A satellite antenna on top of a drone's tail needs a weather cover that radio waves pass through. The antenna is a cylinder 44 mm across and 140 mm long. It stands on a round spigot 60.6 mm in diameter and 8 mm high, which rises from a 64 mm pedestal; the pedestal's top is the datum. The cover fits over the spigot and continues the pedestal's outline. Air meets it from the side at up to 40 m/s, with rain and sun. One is fitted to each aircraft, 20 a year.

Radio transparency asks for a thin wall without metal or carbon. PA12 printed from powder gives a closed, rounded shell in one piece with no tool, and the open foot lets the powder out.

The wall is 1.6 mm at the sides and the crown, and thickens to about 2.2 mm round the shoulder between them. Wind at 40 m/s presses with 980 Pa on about 0.013 m², which is some 13 N even at full pressure, so strength doesn't set it.

The foot is 64 mm outside to match the pedestal and 60.8 mm inside, which leaves 0.1 mm of glue all round the spigot's base. The bore widens upward and the spigot doesn't, so the gap grows to about 0.6 mm at the spigot's top; thickened epoxy fills it. From there the body swells to 72 mm and closes in a round top at 188 mm. The antenna ends 148 mm above the pedestal. At that height there are about 8 mm between its edge and the wall, so the cover doesn't touch it when the tail shakes.

The part in CadQuery (millimetres):

```python
"""Radome."""

import cadquery as cq

PRINT_WALL = 1.6
RADOME_ROWS = ((0, 32), (40, 35), (95, 36), (140, 33), (170, 24), (184, 13), (188, 0))  # height, radius


def ogive(wall):
    rows = [(r - wall * (r > 0), h - wall * (r < 30)) for h, r in RADOME_ROWS]
    return (
        cq.Workplane("XZ")
        .spline(rows, tangents=[(0.06, 1), (-1, 0)])
        .lineTo(0, 0)
        .close()
        .revolve(360, (0, 0, 0), (0, 1, 0))
    )


radome = ogive(0).cut(ogive(PRINT_WALL))

result = radome
```
